Needed 400 times a year, this spring is the ankle of a prosthetic foot, and it must lean, roll and twist elastically while the ball, 125 mm ahead of the datum, takes 3,070 N at every running stride in wet, salty use. The datum is the midpoint between two 5/16 in heel bolts on the lower seat, which falls rearward by 17°; the bolts stand 21 mm apart, in nuts whose 11.95 mm barrels rise 7 mm above the seat, and ahead of them a cradle of 48 mm radius supports the spring from 10 mm on. The upper clamp leans back by 9°: its front plate meets the spring's front face at the lower 3/8 in bolt, 36 mm ahead of the datum and 86 above it, the second bolt is 23 mm further up, and the adapter's dome rests on the top, 12.5 mm above that, with a 7 mm corner radius behind.

An 82° bend of 45 mm outer radius joins the two clamps. It starts 117 mm behind the ball, so running brings 3,070 × 0.117 = 359 N m.

A 10 mm leaf alone would see 1.5 × 359,000 / (41.5 × 10 × 40) = 32 MPa across its plies, about the fatigue limit of carbon and epoxy. One thick section would hardly bend. So a 10 mm main spring runs unbroken, and seven leaves of 2.2 to 1 mm help it, with 0.6 mm gaps in the bend.

Everything is cured as one wide panel on a J-shaped tool, with no glued joints, and slices are routed from it. If the leaves joined at the gaps' ends, at the top 12 mm short of the lower washer, their roots would peel. So polyimide film, 0.05 mm thick, is cured in and parts the leaves from each gap to 2 mm behind the heel bolts' centres and to 4.5 mm above the lower 3/8 in bolt's, where the preload presses the roots together. The model shows the film as the slit that it fills. The tail is a 25.8 mm block, solid behind the film, with reamed 12 mm seats for the barrels.

A 2.5 mm slit between 5 mm relief holes lets the sides bend separately. The top is faced for the dome and rounded to 8 mm behind, clear of its corner. Each edge has a pit, a seam and a V-notch.

The model, in build123d:

```python
"""Main leaf. The main spring with its seven inner leaves. Its front edges are rounded up to the notches.
The lower seat is drawn level, with x across, y to the heel and z up. The origin is the centre of the bend; the brief's datum lies at (0, 10, -45)."""

from math import acos, atan2, cos, degrees, hypot, radians, sin, sqrt, tan
from build123d import *

INCH = 25.4
TAIL_SLOPE = 17  # the heel and the tails of the leaves fall to the rear
SHANK_LEAN = 9  # the upper clamp leans back
BEND_Y, BEND_Z = 17.5, 65.2  # where the centre of the bend stands in the assembled foot; it drops out of the part's own shape
PACK_HALF = 22
OUTER_R, MAIN_T, OUTER_EDGE = 45, 10, 1.2  # the main spring: its front face, its thickness and its round edge
LEAVES = [2.2, 2.2, 2.2, 2, 1, 1, 1]  # thicknesses, from the main spring inward
GAP, GAP_TOP = 0.6, 12  # between two leaves in the bend, and the height where it ends; PTFE strips mould the gaps, and are drawn out of each slice
GAP_NOSE, GAP_TIP = 2.5, 0.1  # in the tail, filler plies close each gap in a taper ahead of the washers, so that no leaf bends over an edge
FAN_AT, FAN_R = 24, 40  # below the adapter the leaves fan out to their gaps
# The inner leaves' roots lie under the washers, past the bolts' centres, where the preload presses the plies together.
# From each gap to there, a polyimide film that is cured in parts the leaves; it is drawn as the slit that it fills
ROOT_TAIL, ROOT_TOP, FILM_T = 12, 38, 0.05
PACK_TOP, TOP_ROUND = 69, 8  # the top is faced for the dome, and rounded behind to clear the adapter's throat
PACK_STOCK = 2  # on both ends of the cured panel
TAPER_FROM, TAPER_MID, MID_HALF, TOP_HALF, TOP_CORNER = -14, 25, 19.2, 12.8, 6
REAR_TRIM, REAR_ANGLE = 3, 20  # the bevel of the rear edges, which fades out toward the bend
TAIL_ROUND = 15  # centre of the underside's round end; from there the block's end rises plumb
SHANK_SLIT, RELIEF_D = 2.5, 5
RELIEF_TAIL, RELIEF_TOP = 17, 10  # relief holes at the ends of the shank's slit: behind the heel bolts, and behind the front plate
PIT_AT, PIT_R, PIT_D = 66, 39, 2.5  # angle round the bend, and radius: near the spring's neutral plane
SEAM_R, SEAM_W = 41, 1  # its rear wall; it is as wide as the finest cutter, which also rounds the notch's corners
NOTCH_AT, NOTCH_MOUTH, NOTCH_ANGLE = 16, 1.2, 60  # height, width at the front face, and the angle that it opens rearward by
PIT_DEPTH, MARK_FLOOR = 2.5, 18.5  # seam and notch reach in to this distance from the centre line
BOLT_LOW, BOLT_PITCH, BOLT_HOLE = 33.5, 23, INCH * 25 / 64  # ASME B18.2.8, close fit
HEEL_BOLT_AT, HEEL_BOLT_PITCH, HEEL_HOLE = 10, 21, INCH * 21 / 64  # ASME B18.2.8, close fit
BARREL_HOLE = 12
BARREL_LEAD = 0.5
BARREL_DEPTH, DRILL_POINT = 8, 118  # the barrels' holes end in the main spring
BEND_ANGLE = 90 - TAIL_SLOPE + SHANK_LEAN
STACK = [MAIN_T, *LEAVES]
PACK_BACK = -OUTER_R + sum(STACK)
TAIL_TOP = PACK_BACK + len(LEAVES) * GAP
BLANK_TOP = PACK_TOP + PACK_STOCK
PLUMB = Vector(0, 0, 1).rotate(Axis.X, TAIL_SLOPE)  # straight up, as the tail sees it
BOLT_HEIGHTS = (BOLT_LOW, BOLT_LOW + BOLT_PITCH)
HEEL_BOLTS = [(side * HEEL_BOLT_PITCH / 2, HEEL_BOLT_AT) for side in (1, -1)]
TAIL = Location((0, BEND_Y, BEND_Z), (-TAIL_SLOPE, 0, 0))
CLAMP = Location((0, BEND_Y, BEND_Z), (-SHANK_LEAN, 0, 0))
CLAMP_IN_TAIL = TAIL.inverse() * CLAMP
PACK_FRONT = Plane(CLAMP_IN_TAIL * Plane.XZ.location)  # the front view, as the tail sees it


def seen(frame, y, z):
    """A point of a frame's side view, in the side view of the frame that holds it."""
    point = (frame * Pos(0, y, z)).position
    return Vector(point.Y, point.Z)


def walk(start, heading, legs, distance=1e9):
    """Place and heading after a distance along legs: each is a length, or (radius, degrees to the left)."""
    point = Vector(start)
    for leg in legs:
        way = Vector(1, 0).rotate(Axis.Z, heading)
        if isinstance(leg, tuple):
            radius = leg[0] if leg[1] > 0 else -leg[0]
            step = min(distance, radius * radians(leg[1]))
            centre = point + way.rotate(Axis.Z, 90) * radius
            point = centre + (point - centre).rotate(Axis.Z, degrees(step / radius))
            heading += degrees(step / radius)
        else:
            step = min(distance, leg)
            point += way * step
        distance -= step
    return point, heading


def run(legs):
    """Length of the legs."""
    return sum(leg[0] * radians(abs(leg[1])) if isinstance(leg, tuple) else leg for leg in legs)


def beside(start, heading, legs, distance, left):
    """The point so far to the left of the legs."""
    point, heading = walk(start, heading, legs, distance)
    return point + Vector(left, 0).rotate(Axis.Z, heading + 90)


def trace(start, heading, legs, left=0):
    """Side view of a face that runs so far to the left of the legs."""
    with BuildLine() as line:
        for k, leg in enumerate(legs):
            a, b, c = (beside(start, heading, legs, run(legs[:k]) + share * run([leg]), left) for share in (0, 0.5, 1))
            ThreePointArc(a, b, c) if isinstance(leg, tuple) else Line(a, c)
    return line.wire()


def middles(legs):
    """Distance to the middle of each leg."""
    return [run(legs[:k]) + run([leg]) / 2 for k, leg in enumerate(legs)]


def faces_at(part, points):
    """The faces at these points of the side view, on both sides of a slit."""
    return list(dict.fromkeys(part.faces().sort_by_distance((side * RELIEF_D / 1.5, *tuple(point)[:2]))[0] for point in points for side in (1, -1)))


def rim_of(part, points):
    """The edges round the faces that lie at these points of the side view."""
    edges = [edge for face in faces_at(part, points) for edge in face.edges()]
    return ShapeList(edge for edge in edges if edges.count(edge) == 1)


def round_end(centre, radius, z):
    """What is cut away behind a round heel end."""
    with BuildSketch(Plane.XY.offset(z)) as waste:
        with Locations((0, centre)):
            Rectangle(4 * radius, 2 * radius, align=(Align.CENTER, Align.MIN))
            Circle(radius, mode=Mode.SUBTRACT)
    return waste.sketch


def front_outline(foot, foot_half, mid_half, top, top_half, down_to=None, foot_corner=0):
    """Front view of the shank's pieces: sides that curve in toward a top with round corners."""
    with BuildSketch() as outline:
        with BuildLine():
            ThreePointArc((foot_half, foot), (mid_half, TAPER_MID), (top_half, top))
            Line((top_half, top), (0, top))
            Polyline((foot_half, foot), *([(foot_half, down_to), (0, down_to)] if down_to else [(0, foot)]))
            mirror(about=Plane.YZ)
        make_face()
        fillet([v for v in outline.vertices().group_by(Axis.Y)[-1] if abs(v.X) > 1], TOP_CORNER)
        if foot_corner:
            fillet([v for v in outline.vertices().group_by(Axis.Y)[0] if abs(v.X) > 1], foot_corner)
    return outline.sketch


def leaf_plan(k):
    """Leaf k of the stack (0: the main spring): radius of its front face, and the legs of that face from the tail to the blank's top."""
    ahead = sum(STACK[:k])
    radius = OUTER_R - ahead - k * GAP
    if not k:
        return radius, [(radius, -BEND_ANGLE), BLANK_TOP]
    fan_y = PACK_BACK + FAN_R
    reach, across = hypot(fan_y, FAN_AT), fan_y + k * GAP
    fan = degrees(atan2(FAN_AT, fan_y) - acos(across / reach))
    return radius, [(radius, fan - BEND_ANGLE), sqrt(reach**2 - across**2), (FAN_R + PACK_BACK + OUTER_R - ahead, -fan), BLANK_TOP - FAN_AT]


def leaf_face(k, depth):
    """A face of leaf k, so far behind its front, from the start of the bend to the blank's top."""
    radius, legs = leaf_plan(k)
    return trace((0, -radius), 180, legs, -depth)


def gap(k):
    """Side view of the gap ahead of leaf k, with the slits that the film fills from there to the leaf's roots."""
    middle, faces = -leaf_plan(k)[0] - GAP / 2, []
    for leaf, depth in ((k - 1, STACK[k - 1]), (k, 0)):
        radius, (bend, *rest) = leaf_plan(leaf)
        fan = radians(BEND_ANGLE + bend[1])
        rise = (GAP_TOP + (radius - depth) * sin(fan)) / cos(fan)
        faces.append(trace((0, -radius), 180, [bend, rise], -depth))
    top = walk((0, -radius), 180, [bend, rise])  # from here the film follows the front face of leaf k
    film = [rest[0] - rise, rest[1], ROOT_TOP - FAN_AT]
    faces += [trace(*top, film, left) for left in (0, FILM_T)]
    with BuildSketch() as side:
        with BuildLine():
            add(faces)
            Polyline(faces[0] @ 0, (GAP_NOSE, middle - GAP_TIP / 2), (GAP_NOSE, middle - FILM_T / 2), (ROOT_TAIL, middle - FILM_T / 2),
                     (ROOT_TAIL, middle + FILM_T / 2), (GAP_NOSE, middle + FILM_T / 2), (GAP_NOSE, middle + GAP_TIP / 2), faces[1] @ 0)
            Line(faces[0] @ 1, beside(*top, film, 0, FILM_T))
            Line(beside(*top, film, run(film), 0), beside(*top, film, run(film), FILM_T))
        make_face()
    return side.sketch


def pack_side():
    """Side view of the pack as it is cured, with its gaps."""
    front, back, end = leaf_face(0, 0), leaf_face(len(LEAVES), LEAVES[-1]), TAIL_ROUND + PACK_HALF + PACK_STOCK
    gaps = [gap(k + 1) for k in range(len(LEAVES))]
    with BuildSketch() as side:
        with BuildLine():
            add([front, back])
            Polyline(front @ 0, (end, -OUTER_R), (end - (OUTER_R + TAIL_TOP) * tan(radians(TAIL_SLOPE)), TAIL_TOP), back @ 0)
            Line(front @ 1, back @ 1)
        make_face()
        add(gaps, mode=Mode.SUBTRACT)
    return side.sketch


def pack_outline(trim=0, foot=PACK_HALF):
    return front_outline(TAPER_FROM, foot, MID_HALF - trim, BLANK_TOP, TOP_HALF - trim, down_to=-2 * OUTER_R)


def rear_bevel():
    """The room that the bevel of the rear edges leaves to the pack."""
    back = PACK_FRONT.offset(-PACK_BACK) * pack_outline(REAR_TRIM, PACK_HALF + GAP_TIP)
    with BuildPart() as room:
        extrude(back, OUTER_R + PACK_BACK + 1, dir=PACK_FRONT.z_dir, taper=-REAR_ANGLE)
        extrude(back, 2 * OUTER_R, dir=-PACK_FRONT.z_dir)
    return room.part


def shank_slit():
    """Side view of the slit, from one relief hole to the other."""
    reach = OUTER_R + 1
    with BuildSketch(Plane.YZ) as slit:
        Polygon((RELIEF_TAIL, 0), seen(CLAMP_IN_TAIL, 0, RELIEF_TOP), seen(CLAMP_IN_TAIL, -reach, RELIEF_TOP), (-reach, -reach), (RELIEF_TAIL, -reach), align=None)
    return slit.sketch


def top_waste():
    """Side view of what is milled off the pack's top."""
    with BuildSketch(Plane(CLAMP_IN_TAIL * Plane.YZ.location)) as waste:
        with Locations((PACK_BACK, PACK_TOP)):
            with Locations((1, 2 * PACK_STOCK)):
                Rectangle(OUTER_R, TOP_ROUND + 2 * PACK_STOCK, align=Align.MAX)
            RectangleRounded(2 * OUTER_R, 2 * OUTER_R, TOP_ROUND, align=Align.MAX, mode=Mode.SUBTRACT)
    return waste.sketch


def heel_bore():
    """Half section of a hole through the pack's tail, from its underside: lead-in, reamed seat for the barrel, and the bolt's hole."""
    seat, hole, through = BARREL_HOLE / 2, HEEL_HOLE / 2, OUTER_R + TAIL_TOP + 1
    with BuildSketch(Plane.XZ) as section:
        Polygon((0, 0), (seat + BARREL_LEAD, 0), (seat, BARREL_LEAD), (seat, BARREL_DEPTH),
                (hole, BARREL_DEPTH + (seat - hole) / tan(radians(DRILL_POINT / 2))), (hole, through), (0, through), align=None)
    return section.sketch


PIT = Vector(0, -PIT_R).rotate(Axis.Z, -PIT_AT)
SEAM = (Vector(0, -SEAM_R).rotate(Axis.Z, -PIT_AT), 180 - PIT_AT, [(SEAM_R, PIT_AT - BEND_ANGLE), NOTCH_AT])  # start, heading and legs
FRONT_LEGS = [TAIL_ROUND + PACK_HALF, *leaf_plan(0)[1]]
FRONT_FACE = [walk((FRONT_LEGS[0], -OUTER_R), 180, FRONT_LEGS, distance)[0] for distance in middles(FRONT_LEGS)]


def notch():
    """Side view of the V-notch, from its mouth in the front face back to the seam's rear wall."""
    mouth, root = NOTCH_MOUTH / 2, NOTCH_MOUTH / 2 + (OUTER_R - SEAM_R) * tan(radians(NOTCH_ANGLE / 2))
    corners = [(-OUTER_R - 1, -mouth), (-OUTER_R, -mouth), (-SEAM_R, -root), (-SEAM_R, root), (-OUTER_R, mouth), (-OUTER_R - 1, mouth)]
    with BuildSketch() as side:
        Polygon(*[seen(CLAMP_IN_TAIL, y, NOTCH_AT + z) for y, z in corners], align=None)
        fillet(side.vertices().sort_by(Axis.X)[-2:], SEAM_W / 2)
    return side.sketch


def marks():
    """Side view of seam and notch."""
    seam, vee = trace(*SEAM, SEAM_W / 2), notch()
    with BuildSketch() as side:
        SlotArc(seam, SEAM_W)
        add(vee)
    return side.sketch


def pack_blank(edge=0):
    """A slice of the cured panel, tapered toward the top and round at the heel."""
    side, outline, end = pack_side(), pack_outline(), round_end(TAIL_ROUND, PACK_HALF, -OUTER_R)
    with BuildPart() as part:
        extrude(Plane.YZ * side, PACK_HALF, both=True)
        extrude(PACK_FRONT * outline, 2 * OUTER_R, both=True, mode=Mode.INTERSECT)
        extrude(end, OUTER_R, dir=PLUMB, mode=Mode.SUBTRACT)
        if edge:
            fillet(rim_of(part, FRONT_FACE), edge)
    return part.part


square, rounded = pack_blank(), pack_blank(OUTER_EDGE)
bevel, top, slit, bore, mark = rear_bevel(), top_waste(), shank_slit(), heel_bore(), marks()
with BuildPart() as part:
    add(square)
    split(bisect_by=Plane(CLAMP_IN_TAIL).offset(NOTCH_AT))
    add(rounded)
    add(bevel, mode=Mode.INTERSECT)
    extrude(top, PACK_HALF, both=True, mode=Mode.SUBTRACT)
    extrude(slit, SHANK_SLIT / 2, both=True, mode=Mode.SUBTRACT)
    with Locations((0, RELIEF_TAIL, TAIL_TOP)):
        Hole(RELIEF_D / 2, OUTER_R)
    for x, y in HEEL_BOLTS:
        revolve(Pos(x, y, -OUTER_R) * bore, Axis((x, y, 0), (0, 0, 1)), mode=Mode.SUBTRACT)
    with BuildSketch(PACK_FRONT):
        with Locations((0, RELIEF_TOP)):
            Circle(RELIEF_D / 2)
        with Locations(*[(0, height) for height in BOLT_HEIGHTS]):
            Circle(BOLT_HOLE / 2)
    extrude(amount=OUTER_R + 1, mode=Mode.SUBTRACT)
    for side in (1, -1):
        extrude(Plane.YZ.offset(side * PACK_HALF) * mark, PACK_HALF - MARK_FLOOR, both=True, mode=Mode.SUBTRACT)
        with Locations(Location((side * PACK_HALF, PIT.X, PIT.Y), (0, side * 90, 0))):
            Hole(PIT_D / 2, PIT_DEPTH)

result = part.part
```
